Wires and air tubes reach a robot's wrist through the forearm's hollow root. This liner keeps that open way apart from the motor room around it, and lets one cable through into the room.
- Datum: the forearm's root face; depths run forward, mm.
- Forearm bores: 70 to depth 5.5, 66 to 61, 56 to 85.
- The hollow shaft bolted to the root has a 50 bore and a 70 spigot that ends at depth 3; it closes the liner in.
- Cable gland: M20 x 1.5, 6 long, 24 across flats, pointing left at depth 46.
- The wires inside twist through ±200 degrees and must not chafe.
- The open way is wet with coolant mist; the motor room must stay dry.
- Yearly need: 1,000.

The wires rub on this piece each time the forearm rolls, so I want a smooth, slippery plastic. POM is that, and it turns and threads cleanly.

The bore is 47 mm, 3 mm less than the shaft's, because the gland's thread needs the wall. Its ends are chamfered out to 52 and 53 mm, wider than the shaft's bore, so neither has an edge to catch a wire. Outside, the pipe follows the forearm's three bores with 0.2 to 0.4 mm of play, which liquid gasket fills. A 2.5 mm collar lies between the forearm's step and the shaft's spigot, so no screws are needed.

The gland decides the wall. The barrel is about 9.4 mm thick; a flat seat sunk to 30 mm from the axis gives the gland's seal a level face and leaves 6.5 mm for the M20 thread. The gland's thread is 6 mm long, so its end stays 0.5 mm short of the bore. With a bore of 50 mm the wall would be 5 mm, and the thread's end would stand 1 mm into the way, where it can chafe the wires and tubes. A higher seat wouldn't do instead: on the round barrel it would be too narrow for the gland's seal. The hole's edge in the bore is rounded to 1 mm. Past the barrel, only a thin nose about 4.4 mm thick goes on to depth 84, because the forearm's bore narrows there.

CAD program (CadQuery, mm):

```python
"""Guide pipe. Bedded in liquid gasket, it walls the motor room off from the hollow way. The wrist motors' plugs pass the gland's hole one by one.
z runs forward along the pipe's axis, with the forearm's root face at z = 236; +x points left"""

import cadquery as cq

PASSAGE = 50  # bore of the J4 shaft and the tool flange
LEAD_IN = 0.5
J4_SHAFT_PILOT, J4_SHAFT_PILOT_H = 70, 3
PIPE_D, PIPE_BARREL, PIPE_BARREL_END = 56, 66, 296.5
PIPE_FLANGE_T, PIPE_END, PIPE_PLAY = 2.5, 320, 0.2
PIPE_HOLE_X, PIPE_SEAT_R = 282, 30
PIPE_BORE, PIPE_HOLE_EDGE = 47, 1  # the bore leaves 6.5 under the seat, so that the gland's thread ends short of the wires
GLAND_THREAD, GLAND_FLATS = 20, 24
FORE_ROOT = 236

PIPE_START = FORE_ROOT + J4_SHAFT_PILOT_H
NARROWER = (PASSAGE - PIPE_BORE) / 2  # the chamfers make up for it, so that both mouths are wider than the shaft's bore

flange_r = J4_SHAFT_PILOT / 2 - PIPE_PLAY
barrel_r = (PIPE_BARREL - PIPE_PLAY) / 2
neck_r = (PIPE_D - PIPE_PLAY) / 2
bore_r = PIPE_BORE / 2
start_chamfer = 1 + NARROWER
end_chamfer = 1.5 + NARROWER

GUIDE_PIPE = [
    (flange_r, PIPE_START),
    (flange_r, PIPE_START + PIPE_FLANGE_T),
    (barrel_r, PIPE_START + PIPE_FLANGE_T),
    (barrel_r, PIPE_BARREL_END - LEAD_IN),
    (barrel_r - LEAD_IN, PIPE_BARREL_END),
    (neck_r, PIPE_BARREL_END),
    (neck_r, PIPE_END - LEAD_IN),
    (neck_r - LEAD_IN, PIPE_END),
    (bore_r + end_chamfer, PIPE_END),
    (bore_r, PIPE_END - end_chamfer),
    (bore_r, PIPE_START + start_chamfer),
    (bore_r + start_chamfer, PIPE_START),
]

# the faces' seams lie away from the gland's hole
pipe = (
    cq.Workplane(cq.Plane(origin=(0, 0, 0), xDir=(-1, 0, 0), normal=(0, 1, 0)))
    .polyline(GUIDE_PIPE)
    .close()
    .revolve(360, (0, 0), (0, 1))
)

PIPE_SEAT = cq.Plane(origin=(PIPE_SEAT_R, 0, PIPE_HOLE_X), xDir=(0, 1, 0), normal=(1, 0, 0))
gland_seat = cq.Workplane(PIPE_SEAT).circle((GLAND_FLATS + 8) / 2).extrude(PIPE_BARREL / 2 - PIPE_SEAT_R)
gland_thread = cq.Workplane(PIPE_SEAT).circle(GLAND_THREAD / 2).extrude(-11)
pipe = pipe.cut(gland_seat).cut(gland_thread)

# the hole's edge in the bore
pipe = pipe.edges(
    cq.selectors.BoxSelector(
        (0, -GLAND_THREAD, PIPE_HOLE_X - GLAND_THREAD),
        (bore_r, GLAND_THREAD, PIPE_HOLE_X + GLAND_THREAD),
    )
).fillet(PIPE_HOLE_EDGE)

result = pipe
```
